The power board of a spraying drone stands above the floor of its electronics bay on four supports. This is one support.

- It fits between the floor plate's top face and the board's underside, 15 mm apart.
- An M3 screw comes up through the floor, through this part and through a 3.2 mm hole in the board, into a post above.
- The screw clamps with about 500 N.
- The board carries 52 V on heavy copper planes and has soldered pins on its underside, so the support must not conduct.
- The bay is closed but can be damp, and the rotors shake it.
- Needed: 400 a year.

A support that touches a live board should insulate, and it must keep its length under a clamped screw. I turn it from acetal bar, which takes up little water in a damp bay.

It is a plain 8 mm cylinder, 15 mm long, with a 3.4 mm bore that lets an M3 screw pass freely. The ring has 41 mm² of area, so 500 N gives 12 MPa, which is modest for acetal. Both faces are cut square and bear fully on floor and board. There is no thread or flange, because the screw passes straight through and the part can go in either way up. Parted off the bar, each one takes a few seconds, so no mould is worth buying.

The part in CadQuery (millimetres):

```python
"""Board spacer."""

import cadquery as cq

AXIS_Z = 780
ROOT_H = 24
DECK_LOW, DECK_HIGH = AXIS_Z - ROOT_H, AXIS_Z + ROOT_H
BOARD_T = 3
STANDOFF_L = 30
BOARD_TOP = DECK_HIGH - STANDOFF_L
SPACER_H = BOARD_TOP - BOARD_T - DECK_LOW
CLEAR = {3: 3.4, 4: 4.5, 5: 5.5, 6: 6.6}

spacer = (
    cq.Workplane("XY")
    .circle(4)
    .circle(CLEAR[3] / 2)
    .extrude(SPACER_H)
)

result = spacer
```
